An overhead robot track travels by lorry and is tied down at its rear end by one lashing point on each side.

- Joins the outer face of an upright steel side plate, 15 mm thick, which will be painted afterwards.
- Takes a shackle with a 22 mm pin and a 32 mm jaw.
- Load: the machine weighs 7.25 t. Braking at 0.8 g, less friction of 0.3, leaves 36 kN for the two points, so 18 kN each, in any direction.
- Must not stand out more than 150 mm from the side plate, where the frame's sill ends.
- Handled by drivers with bare hands.
- 24 a year.

The shackle limits the thickness: 25 mm plate goes into a 32 mm jaw with room to swing. The hole is 26 mm, so the 22 mm pin enters easily after painting.

The worst pull is square to the lug while the shackle points straight out. The shackle can't turn that way, so the strap pulls at its bow, about 70 mm beyond the hole and 110 mm from the side plate: 18 kN × 110 mm = 1.98 kN m. On a root 80 wide and 20 thick that would be 371 MPa, over the 345 MPa at which S355 of this thickness yields. So the plate is 25 mm thick, which brings the stress down to 238 MPa and still leaves 7 mm of play in the jaw. Pulled straight out, the lug has 54 × 25 mm beside the hole and sees 13 MPa.

The lug stands out 80 mm, well inside the sill, and leaves 27 mm of steel between hole and outer edge. Its two outer corners are rounded to 30 mm so that they don't catch straps or hands. It is laser-cut with its hole, tumbled to take off the sharp edges, then welded on and painted.

CAD program (build123d, mm):

```python
"""Lashing lug. Stands out along y from the frame's web."""

from build123d import *

CLEAR = {3: 3.4, 4: 4.5, 6: 6.6, 8: 9, 10: 11, 12: 13.5, 14: 16, 16: 17.5, 20: 22, 24: 26}
LUG_THICK = 25  # 20 would yield under a pull square to the lug, at the shackle's bow
LASHING_LUG = 80
WAYS = {sign + name: axis.direction * int(sign + "1") for name, axis in zip("XYZ", (Axis.X, Axis.Y, Axis.Z)) for sign in "+-"}
STANDING = (Align.CENTER, Align.CENTER, Align.MIN)
CUT = Mode.SUBTRACT
CENTRE = [(0, 0)]


def spot(way, level, at=(0, 0)):
    a, b = at
    return Vector({"X": (level, a, b), "Y": (a, level, b), "Z": (a, b, level)}[way[-1]])


def seat(way, level, at=(0, 0), x=None, turn=0):
    """The place of a piece whose z looks along way and whose x along x."""
    plane = Plane(spot(way, level, at), x_dir=WAYS[x or ("-Z" if "X" in way else "+X")], z_dir=WAYS[way])
    return plane.location * Rot(0, 0, turn)


def both_sides(half):
    return [*half, *[(a, -b, *r) for a, b, *r in reversed(half)]]


def outline(corners, discs=()):
    """A polygon with its rounded corners, and discs (a, b, diameter) joined to it."""
    points = [c[:2] for c in corners]
    clockwise = sum(p[0] * q[1] - p[1] * q[0] for p, q in zip(points, points[1:] + points[:1])) < 0
    with BuildSketch() as flat:
        if points:
            Polygon(*(points[::-1] if clockwise else points), align=None)
        for a, b, r in (c for c in corners if len(c) == 3 and c[2]):
            fillet(flat.vertices().sort_by_distance((a, b, 0))[0], r)
        for a, b, d in discs:
            with Locations((a, b)):
                Circle(d / 2)
    return flat.sketch


def slab(axis, start, end, sketch, draft=0, mode=Mode.ADD):
    """Extrudes a sketch along an axis; with draft it narrows toward the end."""
    plane = Plane(spot(axis, start), x_dir=WAYS["+Y" if axis == "X" else "+X"], z_dir=WAYS["-Y" if axis == "Y" else "+" + axis])
    solid = extrude(sketch, abs(end - start), dir=(0, 0, 1), taper=draft, mode=Mode.PRIVATE)
    if spot(axis, end - start).dot(plane.z_dir) < 0:
        solid = solid.mirror(Plane.XY)
    add(solid.moved(plane.location), mode=mode)


def discs(axis, start, end, d, points=CENTRE, mode=Mode.ADD):
    with Locations(*[seat("+" + axis, min(start, end), p) for p in points]):
        Cylinder(d / 2, abs(end - start), align=STANDING, mode=mode)


with BuildPart() as lug:
    slab("X", -LUG_THICK / 2, LUG_THICK / 2, outline(both_sides([(0, LASHING_LUG / 2), (LASHING_LUG, LASHING_LUG / 2, 30)])))
    discs("X", -LUG_THICK / 2, LUG_THICK / 2, CLEAR[24], [(LASHING_LUG / 2, 0)], CUT)

result = lug.part
```
